We need the piece that ties a robot's touchscreen console to its column and carries the computer behind it. Heights are from the floor, depths forward from the column's axis.

The column is two aluminium rails, 20 mm wide and centred 70 mm either side of the middle. Their front faces are 20 mm forward and have M5 slots. A pin stands 10 mm out of each, its top at 800 mm. The console is held by four M6 bolts at 104 mm either side, 815 and 998 mm up, through a plastic chest wall whose inner face is 67 mm forward.

In between goes a computer, 150 x 110 x 30 mm, with M4 threads on a 75 mm square, centred at 888 mm; its sockets are on top and must be reachable from behind, save those for the screen and the readers, which are on its front, behind a window in the chest wall. An amplifier with two M3 screws, 70 mm apart, goes on the rear side at 822 mm. A guest pushes on the screen with 30 N, square to its glass, which leans back 27 degrees. 500 a year.

The rails' faces and the chest wall lie 47 mm apart, so the mount is a bridge in plan: a web on the rails, two legs forward, and two feet turned outward behind the chest wall. It is laser-cut from 2 mm S235, bent four times and powder-coated.

The legs stand 170 mm apart inside, which takes the 150 mm computer. The space is 45 mm deep, so 15 mm remain in front of the computer for leads. The mount is 213 mm tall, 15 mm beyond each row of bolts, and its lower edge rests on the two pins, which set the console's height without measuring.

A window of 112 x 54 mm in the web lets fingers reach the computer's sockets. A 56 mm hole lies behind the computer's middle. Two clinch nuts hold the amplifier.

If the upper feet alone took the push, 27 N at 18 mm from the leg would give under 20 MPa. The thickness serves stiffness and nuts, not strength.

CAD program (CadQuery, mm):

```python
"""Console mount. Drawn upright about the middle of the console's four bolts, on the body's axis."""

import cadquery as cq

wall = 3
sheet_t = 2
clear = {2.5: 2.9, 3: 3.4, 4: 4.5, 5: 5.5, 6: 6.6, 8: 9}
clinch_hole = {3: 4.2, 4: 5.4, 5: 6.4, 6: 8.7}
vesa = 75
back_y = -70
console_bolt_x, console_bolt_z = 104, (815, 998)
rail_x = 70
rail_d = 40
mount_screw_z = (820, 985)
pc_z = 888
amplifier_z = 822
amplifier_holes = 70
mount_h, mount_window, mount_window_z = console_bolt_z[1] - console_bolt_z[0] + 30, (112, 54, 8), 976  # fingers reach the computer's sockets through it
SIDES = (1, -1)

console_mid_z = sum(console_bolt_z) / 2
console_bolts = [(i * console_bolt_x, z - console_mid_z) for z in console_bolt_z for i in SIDES]
mount_clamps = [(i * rail_x, z - console_mid_z) for z in mount_screw_z for i in SIDES]
pc_at, amplifier_at = pc_z - console_mid_z, amplifier_z - console_mid_z
vesa_holes = [(i * vesa / 2, pc_at + j * vesa / 2) for i in SIDES for j in SIDES]

# A bridge with both feet turned out; span is inside.
span, length = 2 * rail_x + 30, 2 * console_bolt_x + 24
x_in, x_out, x_end = span / 2, span / 2 + sheet_t, length / 2
low, high = back_y + wall, -rail_d / 2
inside_y = (low + sheet_t, high - sheet_t)
outside_y = (low, high)


def bends(body, levels):
    """The upright edges at the folds, on those levels of y."""
    return body.edges("|Z").filter(
        lambda e: abs(e.Center().x) < x_out + 1 and any(abs(e.Center().y - y) < 0.01 for y in levels)
    )


mount = (
    cq.Workplane("XY")
    .polyline([
        (-x_end, low), (-x_in, low), (-x_in, high - sheet_t), (x_in, high - sheet_t), (x_in, low), (x_end, low),
        (x_end, low + sheet_t), (x_out, low + sheet_t), (x_out, high),
        (-x_out, high), (-x_out, low + sheet_t), (-x_end, low + sheet_t),
    ])
    .close()
    .extrude(mount_h / 2, both=True)
)
mount = bends(mount, inside_y).fillet(sheet_t)
mount = bends(mount, outside_y).fillet(2 * sheet_t)

window = (
    cq.Sketch()
    .rect(mount_window[0], mount_window[1])
    .vertices()
    .fillet(mount_window[2])
    .moved(cq.Location(cq.Vector(0, mount_window_z - console_mid_z, 0)))
)

mount = (
    mount.copyWorkplane(cq.Workplane("XZ"))
    .pushPoints(console_bolts).circle(clear[6] / 2).cutBlind(-back_y)
    .pushPoints(mount_clamps).circle(clear[5] / 2).cutBlind(-back_y)
    .pushPoints(vesa_holes).circle(clear[4] / 2).cutBlind(-back_y)
    .pushPoints([(0, pc_at)]).circle(56 / 2).cutBlind(-back_y)
    .pushPoints([(i * amplifier_holes / 2, amplifier_at) for i in SIDES]).circle(clinch_hole[3] / 2).cutBlind(-back_y)
)
mount = mount.cut(cq.Workplane("XZ").placeSketch(window).extrude(-back_y))

result = mount
```
